A rescue vehicle carries its patient in a closed capsule. This is the capsule's right front panel, from foot to the middle of the roof. Datum: centreline and deck top at the nose; x rearward, y to the right, z up.

- Bolted to the deck by M6 flange bolts at y = 249, x = 45, 160, 300, 660 and 1,050.
- Nose panel at x = 0: 550 mm wide, upright to z = 196, then leaning back 0.75 mm per mm.
- Next panel at x = 1,125, with the section (y, z): (235, 2), (235, 23), (320, 112), (320, 260), (248, 396), (111, 472), (0, 472).
- At the roof's middle it carries a lid's hinges, loaded with about 300 N.
- A 40 m³/h air blower sits inside at x = 480, low on the side, with two M5 screws 148 mm apart. Rain must not run in.
- Outdoors; 150 a year.

The section at the rear joint is a chain of straight lines, so one folded sheet can follow it. I use 2 mm 5052-H32 aluminium with seven facets and six bends. The 5 mm inner radius is 2.5 times the thickness, which this temper takes without cracking. The capsule narrows toward the nose because the creases converge; every facet stays flat.

At the bottom the sheet turns out into a 26 mm foot for the bolts. Its holes are 8.5 mm for M6 and are drilled after welding, since a long welded shell doesn't keep its hole positions. The flange heads cover the play.

The blower breathes through twelve slots of 36 × 6 mm in the undercut facet, which faces outward and down, so water runs past them. They open about 2,500 mm², and 40 m³/h passes at 4.4 m/s.

The part in FreeCAD (millimetres):

```python
"""Front shell, in the vehicle's coordinates: the brief's datum lies at x = -1030, y = 0, z = 865."""

import math
import FreeCAD as App
import Part
from FreeCAD import Vector

FRONT_X, REAR_X = -800, 840  # axles
MID_X = (FRONT_X + REAR_X) / 2  # halfway between the axles
SKIN = 2
DECK_Z = 865
SECTIONS = [(-1030, 275, 1061, 1197, 1236), (95, 320, 1125, 1261, 1337), (930, 297, 1129, 1266, 1346)]  # x, half width, heights of chine, shoulder and roof
CAP_NOSE_X, CAP_MID_X, CAP_REAR_X = (s[0] for s in SECTIONS)
BASE_Y, BASE_Z, FOOT_W, CREASE_R = 235, 888, 26, 5
UNDERCUT, SHOULDER, CROWN, SCREEN = 1.05, 0.53, 1.8, 0.75  # slopes of the facets
FOOT, HEEL, BASE, BILGE, CHINE, NECK, EAVE, RIDGE = range(8)  # the long creases, from the deck up
MID_SEAM = [CAP_MID_X] * 8  # x of a seam at each crease
CAP_END = [CAP_REAR_X] * 8
INLET_AT = (-550, 46)  # the patient's air: in at x and so far up the right undercut
AIR_SLOTS = 12
AIR_PITCH = 10
AIR_SLOT = (36, 6)
AIR_SCREW_X = (-74, 74)
POST_SPREAD = 70
BAY_HALF = 390
POST_X = [FRONT_X - POST_SPREAD, FRONT_X + POST_SPREAD, MID_X - BAY_HALF]
CAP_FOOT_Y, CAP_BOLT_HOLE = BASE_Y + FOOT_W / 2 + 1, 8.5  # wide holes, drilled after welding, under flange bolts
CAPSULE_BOLTS = [(x, CAP_FOOT_Y) for x in POST_X]
DECK_NUTS = [(x, CAP_FOOT_Y) for x in (-985, MID_X)]
X, Z = Vector(1, 0, 0), Vector(0, 0, 1)
CLEAR = {5: 5.5}  # clearance holes


def normal_of(corners):
    a, b, c, d = corners
    return (c - a).cross(d - b).normalize()


def folded(facets, nose, rear, t=SKIN, r=CREASE_R):
    """Sheet of thickness t behind flat facets, each bent at radius r from the one before it.
    nose and rear are the normals of the panels that adjoin each facet's ends; there the inner edges touch
    and leave a groove for the corner weld."""
    normals = [normal_of(f) for f in facets]
    solids, flats = [], []
    for k, corners in enumerate(facets):
        n = normals[k]
        # sides: nose end, upper crease, rear end, lower crease
        beside = [nose[k], normals[min(k + 1, len(facets) - 1)], rear[k], normals[max(k - 1, 0)]]
        lines, turns = [], []
        for i, m in enumerate(beside):
            a, b = corners[i], corners[(i + 1) % 4]
            way = (b - a).normalize()
            turn = math.atan2(n.cross(m).dot(way), n.dot(m))
            back = ((r if i in (1, 3) else 0) + t * (turn > 0)) * math.tan(abs(turn) / 2)
            lines.append((a - way.cross(n) * back, way))
            turns.append(turn)
        outline = []
        for i in range(4):
            (b, u), (c, v) = lines[i - 1], lines[i]
            outline.append(b + u * ((c - b).cross(v).dot(n) / u.cross(v).dot(n)))
        solids.append(Part.Face(Part.makePolygon(outline + outline[:1])).extrude(n * -t))
        flats.append((outline, lines[1][1], turns[1]))

    for k in range(len(facets) - 1):
        (lower, way, turn), upper, n = flats[k], flats[k + 1][0], normals[k]
        a, b, c, d = lower[1], lower[2], upper[3], upper[0]
        a, b = a + way * max((d - a).dot(way), 0), b + way * min((c - b).dot(way), 0)
        edge = Part.Face(Part.makePolygon([a, b, b - n * t, a - n * t, a]))
        if turn > 0:
            solids.append(edge.revolve(a - n * (r + t), way, math.degrees(turn)))
        else:
            solids.append(edge.revolve(a + n * r, way * -1, math.degrees(-turn)))
    return solids[0].multiFuse(solids[1:], 1e-4).removeSplitter()


def crease(k, x):
    """The point at x on one of the capsule's long creases."""
    a, b = SECTIONS[:2] if x <= CAP_MID_X else SECTIONS[1:]
    w, chine, neck, roof = (u + (v - u) * (x - a[0]) / (b[0] - a[0]) for u, v in zip(a[1:], b[1:]))
    neck_y = w - SHOULDER * (neck - chine)
    y, z = [(BASE_Y + FOOT_W, DECK_Z + SKIN), (BASE_Y, DECK_Z + SKIN), (BASE_Y, BASE_Z),
            (w, BASE_Z + UNDERCUT * (w - BASE_Y)), (w, chine), (neck_y, neck), (neck_y - CROWN * (roof - neck), roof), (0, roof)][k]
    return Vector(x, y, z)


def screen_x(k):
    """Where a crease meets the capsule's nose, which slopes back above the chine."""
    x = CAP_NOSE_X
    for _ in range(8 * (k > CHINE)):
        x = CAP_NOSE_X + SCREEN * (crease(k, x).z - SECTIONS[0][2])
    return x


CAP_START = [screen_x(k) for k in range(8)]


def strakes(start, end):
    """The long facets between neighbouring creases, from one seam to another."""
    return [[crease(k, start[k]), crease(k + 1, start[k + 1]), crease(k + 1, end[k + 1]), crease(k, end[k])] for k in range(RIDGE)]


def front_shell():
    screen = Vector(-1, 0, SCREEN).normalize()
    nose = [Z] + [X * -1] * 3 + [screen] * 3  # the foot's end is free
    rear = [normal_of(f) for f in strakes(MID_SEAM, CAP_END)]
    return folded(strakes(CAP_START, MID_SEAM), nose, rear)


def foot_bolt_holes():
    return [Part.makeCylinder(CAP_BOLT_HOLE / 2, 6, Vector(x, y, DECK_Z - 3)) for x, y in CAPSULE_BOLTS + DECK_NUTS]


INLET_UP = (crease(BILGE, INLET_AT[0]) - crease(BASE, INLET_AT[0])).normalize()
AIR_SEAT = App.Placement(crease(BASE, INLET_AT[0]) + INLET_UP * INLET_AT[1],
                         App.Rotation(X, INLET_UP, X.cross(INLET_UP), "ZXY"))  # z points inward


def air_cutters():
    """Slots in the skin, and the holes for the screws of the unit behind them"""
    length, width = AIR_SLOT
    r, h, z = width / 2, (length - width) / 2, -1
    cutters = []
    for i in range(AIR_SLOTS):
        x = (i - (AIR_SLOTS - 1) / 2) * AIR_PITCH
        a, b, c, d = Vector(x + r, -h, z), Vector(x + r, h, z), Vector(x - r, h, z), Vector(x - r, -h, z)
        slot = Part.Wire([
            Part.LineSegment(a, b).toShape(),
            Part.Arc(b, Vector(x, h + r, z), c).toShape(),
            Part.LineSegment(c, d).toShape(),
            Part.Arc(d, Vector(x, -h - r, z), a).toShape(),
        ])
        cutters.append(Part.Face(slot).extrude(Z * 10))
    cutters += [Part.makeCylinder(CLEAR[5] / 2, 10, Vector(x, 0, z)) for x in AIR_SCREW_X]
    return [c.transformed(AIR_SEAT.toMatrix()) for c in cutters]


result = front_shell().cut(foot_bolt_holes() + air_cutters())
Part.show(result)
```
